Service staff take this cover off to change batteries in a cart drive module, so it should come away rearward after a few screws. y runs rearward from the module's front, along its wheel's axle, z from the floor.

Inside is room for two battery packs, from z 33 to 115, reaching back to y 275. They are 136 wide up to z 84, then narrow to 124 at z 94 and 57 at z 113. Their cradle's floor, 124 wide, lies under them from z 28 and ends at y 271; the motor in front comes down to z 27. Two posts end at y 277, x ±61.5, z 64, with M4 threads. The housing in front ends on an arc through y/z 103/12, 156/72 and 183/124, then straight up, and has a 4 mm lip to fit over, plus M4 threads facing rearward at x ±67.5, z 140, y 183. From z 140.5 up it overhangs back to y 199, with notches 13 mm wide round those threads.

Above, cable plugs up to 15 mm across run rearward at z 155. Keep 15 mm off the floor and end before y 310. The cells may vent gas. IP43; 1,500 a year.

A deep cup that leaves rearward suits injection moulding with a straight pull along the axle. PC-ABS V0 resists flame next to the cells, and the wall is 3 mm.

The roof falls from z 138 in front to 122 near the end. That clears the housing's overhang by just over 2 mm and the plugs by more, and gives draft. The underside rises from about 20 to 24 mm, which gives it less draft than the roof: 1.4 degrees on average, 0.9 at the rear.

Half of the wall is cut away inside along the curved edge, so the cover laps the housing's lip and traps a foam strip.

Two ears, 12 mm wide and 4 mm thick, grow from the shoulders to the upper screws. The other two screws pass the end wall into the posts, which end flush with its inner face at y 277, so tightening doesn't bend it. Their seats are sunk 1 mm for sealing washers. A 4 mm hole at z 100 takes a membrane vent for the gas.

The model, in build123d:

```python
"""Rear cover."""

import functools
import math
from build123d import *

WHEEL_D = 150
AXLE_Z = WHEEL_D / 2
PLATE_Z = 165
GASKET_GAP = 1
JOINT_Y, BROW_Y, END_Y = 62, 199, 280
FLANK_NOSE, FLANK_JOINT, FLANK_END = (90, AXLE_Z, 90), (91.5, 73.5, 97), (81.5, 64.5, 110)  # half width, its height, radius
FLANK_TUCK = (2.5, 8)  # behind the seam the flank draws in and down by so much more
BLEND_R = 30
SHOULDER_R = 10
END_R = 6
CHINE_R = 14  # radius of the lower edges
SEAM = [(103, 12), (156, 72), (183, 124)]
COVER_ROWS = [(100, 19.6, 139.6, 400), (124, 20.2, 139.2, 400), (148, 21.8, 138.8, 400), (172, 22.4, 138.4, 400), (196, 22.8, 137.5, 330),
              (209, 23, 135.8, 210), (222, 23.2, 133.5, 152), (235, 23.4, 130.6, 126), (248, 23.6, 127.8, 113), (261, 23.8, 125.1, 105), (END_Y - END_R, 24, 122.4, 100)]  # y, floor, crown, radius of the roof
WALL = 3
LAP = 4
SEAM_GAP = 0.5
SCREW_SEAL = (4, 7, 1)
VENT_Z = 100
VENT_HOLE = 4
BROW_Z, BROW_R = 141, 6
EAR = (67.5, 140)
EAR_D = 12
EAR_T = 4
EAR_ROOT = (62, 126)
CELL_D = 22.5
SLEEVE = 0.5
CRADLE_Z = 28
CRADLE_T = 3
FOAM = (108, 36, 3)
FOAM_SQUEEZE = 1
RAIL_X = 61.5
PACK_Z = CRADLE_Z + CRADLE_T + FOAM[2] - FOAM_SQUEEZE
END_SCREW = (RAIL_X, PACK_Z + SLEEVE + CELL_D / 2 + CELL_D * math.sin(math.pi / 3))
SEAM_Y = SEAM[2][0]
CLEARANCE = {3: 3.4, 4: 4.5, 5: 5.5, 8: 9}
UP = (Align.CENTER, Align.CENTER, Align.MIN)


def across(y):
    """The plane across the axle at y, with the product's x and z as its x and y."""
    return Plane.XZ.offset(-y)


def polar(r, angle, centre=(0, 0)):
    return centre[0] + r * math.cos(math.radians(angle)), centre[1] + r * math.sin(math.radians(angle))


def toward(a, b, length):
    k = length / math.dist(a, b)
    return a[0] + k * (b[0] - a[0]), a[1] + k * (b[1] - a[1])


def both_sides(*points):
    return [(side * x, y) for x, y in points for side in (1, -1)]


def flank(y):
    """Centre and radius of the flank's arc at y."""
    a, b, k = (FLANK_NOSE, FLANK_JOINT, y / JOINT_Y) if y < JOINT_Y else (FLANK_JOINT, FLANK_END, (y - JOINT_Y) / (END_Y - JOINT_Y))
    x, z, r = (p + k * (q - p) for p, q in zip(a, b))
    tuck = (max(0, y - SEAM_Y) / (END_Y - SEAM_Y)) ** 2
    return (x - r - tuck * FLANK_TUCK[0], z - tuck * FLANK_TUCK[1]), r


def body_section(y, floor, inset=0.0, cheek=None, top=PLATE_Z, roof=None):
    """The body's outline at y: a flat floor, round chines, arched flanks and a crowned roof; without roof, which this cover never needs, upright cheeks and a flat top."""
    centre, r = flank(y)
    chine = (centre[0] + math.sqrt((r - CHINE_R) ** 2 - (floor + CHINE_R - centre[1]) ** 2), floor + CHINE_R)
    low, left = toward(centre, chine, r - inset), lambda p: (-p[0], p[1])
    side = [((chine[0], floor + inset), low, inset - CHINE_R)]
    if roof:
        crown, a, b = (0, roof[0] - roof[1]), r - SHOULDER_R, roof[1] - SHOULDER_R
        d = math.dist(crown, centre)
        shoulder = polar(b, math.degrees(math.atan2(centre[1] - crown[1], centre[0]) - math.acos((b * b + d * d - a * a) / (2 * b * d))), crown)
        high, eave = toward(centre, shoulder, r - inset), toward(crown, shoulder, roof[1] - inset)
        side += [(low, high, inset - r), (high, eave, inset - SHOULDER_R)]
        lid = (eave, left(eave), inset - roof[1])
    else:
        blend = (cheek + BLEND_R, centre[1] + math.sqrt((r + BLEND_R) ** 2 - (cheek + BLEND_R - centre[0]) ** 2))
        high, neck, corner = toward(centre, blend, r - inset), (cheek - inset, blend[1]), (cheek - inset, top)
        side += [(low, high, inset - r), (high, neck, BLEND_R + inset), (neck, corner, 0)]
        lid = (corner, left(corner), 0)
    with BuildLine() as outline:
        for a, b, radius in [*side, lid, *((left(b), left(a), radius) for a, b, radius in side[::-1]), (left(side[0][0]), side[0][0], 0)]:
            RadiusArc(a, b, radius) if radius else Line(a, b)
    return across(y) * Face(Wire(outline.edges()))


def rounding(section, radius, way):
    """Sections that round an end off: section(inset) moved along the axle through a quarter turn."""
    return [Pos(0, way * radius * math.sin(t), 0) * section(radius * (1 - math.cos(t))) for t in (k * math.pi / 10 for k in range(6))]


@functools.cache
def cover_skin(inset):
    y, floor, *roof = COVER_ROWS[-1]
    with BuildPart() as skin:
        loft([body_section(y, floor, inset, roof=roof) for y, floor, *roof in COVER_ROWS])
        loft(rounding(lambda more: body_section(y, floor, inset + more, roof=roof), END_R - inset, 1))
    return skin.part


@functools.cache
def before_seam(shift=0.0, brow=None, gap=0.0):
    """All that lies in front of the curved seam, moved back by shift and widened by gap; with brow, which this cover doesn't use, also the housing's overhang, drawn in by so much."""
    arc = Edge.make_three_point_arc(*SEAM)
    seam = [(y + shift, z) for y, z in (toward(tuple(arc.arc_center)[:2], point, arc.radius + gap) for point in SEAM)]
    with BuildPart() as zone:
        with BuildSketch(Plane.YZ) as side:
            with BuildLine():
                ThreePointArc(*seam)
                under = [] if brow is None else [(seam[2][0], BROW_Z + brow - 0.5), (BROW_Y - brow, BROW_Z + brow)]
                Polyline(seam[2], *under, ((under or seam)[-1][0], 2 * PLATE_Z), (0, 2 * PLATE_Z), (0, seam[0][1]), seam[0])
            make_face()
            if under:
                fillet(side.vertices().sort_by_distance((*under[1], 0))[0], BROW_R - brow)
        extrude(amount=WHEEL_D, both=True)
    return zone.part


@functools.cache
def cover_solid():
    """The rear cover before it is hollowed."""
    with BuildPart() as solid:
        add(cover_skin(0))
        add(before_seam(SEAM_GAP), mode=Mode.SUBTRACT)
        with BuildSketch(across(SEAM_Y)):
            for ear, root in zip(both_sides(EAR), both_sides(EAR_ROOT)):
                SlotCenterPoint((Vector(ear) + Vector(root)) / 2, ear, EAR_D)
        extrude(amount=-EAR_T, taper=2)
        with BuildSketch(across(END_Y - SCREW_SEAL[2])):
            with Locations(both_sides(END_SCREW)):
                Circle(4.3)
        extrude(amount=-WALL, taper=-3, mode=Mode.SUBTRACT)
    return solid.part


@functools.cache
def cover_room():
    """The hollow of the rear cover, with the rebate that takes the seal and the housing's lip."""
    with BuildPart() as room:
        add(cover_skin(WALL))
        add(cover_skin(WALL / 2) & before_seam(LAP, gap=GASKET_GAP))
    return room.part


def cover_holes():
    with BuildPart() as holes:
        for y, point, deep in ((SEAM_Y + EAR_T, EAR, EAR_T), (END_Y - SCREW_SEAL[2], END_SCREW, WALL - SCREW_SEAL[2])):
            with BuildSketch(across(y)):
                with Locations(both_sides(point)):
                    Circle(CLEARANCE[4] / 2)
            extrude(amount=deep)
        with Locations(forward(0, END_Y, VENT_Z)):
            Cylinder(VENT_HOLE / 2, WALL, align=UP)
    return holes.part


def forward(x, y, z):
    return Location((x, y, z), (90, 0, 0))


with BuildPart() as cover:
    add(cover_solid())
    add(cover_room(), mode=Mode.SUBTRACT)
    add(cover_holes(), mode=Mode.SUBTRACT)

result = cover.part
```
